An ankle actuator on a walking exoskeleton ends in a ball eye, and this piece holds the ball away from a steel bracket. The ball is 22 mm in diameter, cut to 18 mm wide, with an 8 mm bore, and its centre must lie 24 mm from the bracket's face. An M8 bolt runs through ball and spacer into the bracket. The eye round the ball is 10.5 mm wide and 30 mm across, and must be free to tilt 22° every way. The actuator pulls across the bolt with 1,200 N, and with 1,800 N for a few seconds. We need four a year.

The ball's face lies 9 mm from its centre, which leaves a length of 15 mm. At 22° the eye's rim reaches 10.5 mm from the centre, 1.5 mm past that face, so the end next to the ball must be slim. I give it a neck of 12.6 mm, the width of the ball's flat face, for 4 mm. It then widens over 3 mm to 18 mm, for a broad seat on the bracket.

The neck is the weak section: 12.6 mm outside and 8.2 inside leave 72 mm². A bolt tension of 12 kN presses it with 167 MPa, and 1,800 N at 13 mm adds 145 MPa of bending. The sum of 312 MPa is too much for 6061 aluminium, so I use C45 steel. It must be cold-drawn bar, which at 18 mm yields at about 410 MPa; normalised bar may yield at 305 MPa. It is a plain turned and drilled piece, faced to length and blackened.

CAD program (FreeCAD, mm):

```python
"""Long ball spacer. Its neck is no wider than the ball's face, and leaves the eye its whole tilt."""

import FreeCAD as App
import Part
from FreeCAD import Vector

BALL_SPACER_BORE = 8.2
STRUT_SPACERS = (15, 8)

length = STRUT_SPACERS[0]

body = Part.makeCylinder(9, length - 7)
taper = Part.makeCone(9, 6.3, 3, Vector(0, 0, length - 7))
neck = Part.makeCylinder(6.3, 4, Vector(0, 0, length - 4))
bore = Part.makeCylinder(BALL_SPACER_BORE / 2, length + 2, Vector(0, 0, -1))

piece = body.multiFuse([taper, neck]).removeSplitter().cut(bore)

result = piece
Part.show(result)
```
